A self-righting baby toy hangs on its axle and needs ballast below it. The ballast is a riveted stack ten layers wide, and this is the layer used eight times. Datum: the axle's centre; x rearward, y up, in mm.

- The stack is nominally 30 wide and lies in a slot of 31.4. All layers of one stack share a batch, so thickness errors add.
- It rests in cradles of radius 30.3 about the axle.
- End walls stand at x −19.5 and x 17.1.
- A flat lid clamps the stack at y −13.3.
- Two 3 mm rivets pass through at x −5.5 and x 7, both at y −20.5.
- At least 11 g a layer, as low as possible, with its centre up to 1 mm ahead of the axle to offset the batteries.
- Safe for a toy: no lead.
- 1.6 million a year.

Weight in a small room calls for a dense, cheap metal, and with lead ruled out that is steel. At 1.6 million a year it is blanked from galvanised strip and tumbled to take off the burrs.

The outline fills the room: an arc of 30.3 mm radius that sits in the cradles, a flat top under the lid, and ends 0.2 mm short of each wall. That leaves about 529 mm², so at 3 mm a plate weighs 529 × 3 × 0.00785 = 12.5 g. The front end reaches 19.3 mm from the axle and the rear end 16.9 mm, which puts the centre about 0.9 mm ahead.

Ten layers of 3 mm make the 30 mm. Strip ordered to ± 0.1 mm gives a stack of 31 mm at most, which still enters the slot. The rivet holes are 3.1 mm, and the corners are rounded to 1.5 mm.

The model, in OpenSCAD:

```openscad
// Weight.

$fn = 96;

PLATE_T = 3;
PLATE_CORNER = 1.5;
WEIGHT_R = 30.3;
WEIGHT_TOP = -13.3;
WEIGHT_FRONT = -19.3;
WEIGHT_BACK = 16.9;
RIVET_HOLE = 3.1;
RIVET_YS = [-5.5, 7];
RIVET_Z = -20.5;
FAR = 60;  // beyond every wall

module outline() {
    difference() {
        offset(r = PLATE_CORNER)
            offset(delta = -PLATE_CORNER)
                intersection() {
                    circle(r = WEIGHT_R, $fn = 360);
                    translate([WEIGHT_FRONT, WEIGHT_TOP - FAR])
                        square([WEIGHT_BACK - WEIGHT_FRONT, FAR]);
                }
        for (y = RIVET_YS)
            translate([y, RIVET_Z])
                circle(d = RIVET_HOLE);
    }
}

linear_extrude(height = PLATE_T)
    outline();
```
